Please close the underside of a drone's body between the nose and the belly cover. Measure from the floor at the aircraft's centre, x right, y to the tail.

The nose cheeks end at y = -427 and the belly starts at y = -322. At the belly the skin passes within 2 mm of x = ±120 at z = 488 and ±156 at z = 530; at the cheeks, about ±126 at 489 and ±149 at 530. The canopy's edge is at z = 622; its skin there runs from about x = ±145 at y = -426 to ±153 at y = -404. The cheeks' skin is at about ±150 at z = 604 and draws in to ±146 at z = 621.

The frame plate's underside is at z = 538, with M4 threads at (±70, -395) and (±70, -345). The front arms leave the body behind y = -402, above z = 533, so stay clear there. Ahead of them the flank must be closed up to the canopy.

The tank's filler is opened right below, so nothing may hang under z = 480. Spray, mud and sun; no load but handling. 1,000 a year.

A tray open at front and rear does this, injection moulded in ASA for the sun, with a 1.7 mm wall. It runs from y = -426 to -323 and leaves a 1 mm seam at each neighbour.

The sides stop at z = 533 under the arms. Ahead of y = -402 a narrow strip rises on each side to z = 621, to close the flank up to the canopy. Alone it would miss this at its top front corner: its inside is at x = ±150 there, but the cheek's skin is at ±146 and the canopy's at ±145. That would leave a slot up to 5 mm wide, open to spray, which narrows to nothing at about y = -407. The strip cannot lean in to meet them, as it would lock in the mould. So a block of closed-cell EPDM foam is glued inside the top of each strip, 22 mm long, 10 mm high and 8 mm thick; it reaches in to x = ±142, under the canopy's edge. Only the 1 mm seam is left there. The blocks are cut from sheet and glued in after moulding, so the model, which is the moulding alone, leaves them out.

The frame lies about 49 mm above the tray's floor. Long screws would bend the floor up as they tighten, so four wells rise from it to the plate. Short M4 screws clamp only the 1.7 mm seat at the top. The wells are 10 mm wide inside at the seat and open downward by 1.5° a side, so they draw in the same direction as the tray and let a driver in. The floor stays near z = 488, clear of the filler.

The model, in FreeCAD:

```python
"""Chin."""

import math
import FreeCAD as App
import Part
from FreeCAD import Vector

SIDES = (1, -1)
LOWER_BOTTOM = 538
WALL = 1.7
SEAM = 0.8
SKIRT = [(-372, 622), (-300, 644), (-222, 668), (-85, 711), (45, 729), (100, 729)]  # y, z of the canopy's lower edge
WAIST = SKIRT[0][1]
WELL_D, WELL_DRAFT = 10, 1.5
CHIN = [(126, -440, 489), (148, -440, 530), (151, -440, 640), (122, -320, 488), (158, -320, 530), (161, -320, 640)]
CHIN_OUTLINE = [(-426, 480), (-323, 480), (-323, 533), (-402, 533), (-404, WAIST - SEAM), (-426, WAIST - SEAM)]
CHIN_WELLS = [(70, -395), (70, -345)]
Z = Vector(0, 0, 1)


def tan(angle):
    return math.tan(math.radians(angle))


def flipped(v, side):
    return Vector(side * v.x, v.y, v.z)


def rod(start, end, d, d_end=None):
    axis = end - start
    if d_end:
        return Part.makeCone(d / 2, d_end / 2, axis.Length, start, axis)
    return Part.makeCylinder(d / 2, axis.Length, start, axis)


def brick(x0, x1, y0, y1, z0, z1):
    return Part.makeBox(x1 - x0, y1 - y0, z1 - z0, Vector(x0, y0, z0))


def prism(outline, start, end):
    """An outline of y, z points, drawn out from start to end along x."""
    points = [Vector(start, y, z) for y, z in outline]
    face = Part.Face(Part.makePolygon(points + points[:1]))
    return face.extrude(Vector(end - start, 0, 0))


def facets(corners):
    """The downward-facing flat faces that span the corner points, each as a point and an outward normal."""
    front_low, front_mid, front_top, back_low, back_mid, _ = [Vector(*p) for p in corners]
    triangles = [(front_low, back_low, flipped(front_low, -1))]
    for side in SIDES:
        for triangle in (
            (front_low, back_low, back_mid),
            (front_low, front_mid, back_mid),
            (front_mid, front_top, back_mid),
        ):
            triangles.append([flipped(p, side) for p in triangle])
    planes = []
    for a, b, c in triangles:
        normal = (b - a).cross(c - a)
        normal.normalize()
        if normal.z > 0:
            normal = normal * -1
        planes.append((a, normal))
    return planes


def under_body(corners, inset=0.0):
    """A block with every facet sliced off it, inset below the outer skin."""
    block = brick(-400, 400, -800, 600, 300, 1000)
    for point, normal in facets(corners):
        waste = brick(-2000, 2000, -2000, 2000, 0, 4000)
        waste.Placement = App.Placement(point - normal * inset, App.Rotation(Z, normal))
        block = block.cut(waste)
    return block


def well(seat, pull, depth):
    """Outside and inside of a screw well that rises from its seat along the pull, and the screw's hole."""
    flare = 2 * depth * tan(WELL_DRAFT)
    outside = rod(seat, seat + pull * depth, WELL_D + 4, WELL_D + 4 + flare)
    inside = rod(seat + pull * WALL, seat + pull * (depth + WALL), WELL_D, WELL_D + flare)
    return outside, inside, rod(seat - pull, seat + pull * (WALL + 1), 5.2)


def under_wells(places):
    return [well(Vector(s * x, y, LOWER_BOTTOM), Z * -1, 55) for s in SIDES for x, y in places]


def make_chin():
    """The moulding; the foam blocks that are glued inside the tops of its strips are left out."""
    chin = under_body(CHIN).cut(under_body(CHIN, WALL))
    chin = chin.common(prism(CHIN_OUTLINE, -250, 250))
    well_limit = under_body(CHIN, WALL / 2)
    for outside, inside, hole in under_wells(CHIN_WELLS):
        chin = chin.fuse(outside.common(well_limit))
        chin = chin.cut(inside).cut(hole)
    return chin.removeSplitter()


result = make_chin()
Part.show(result)
```
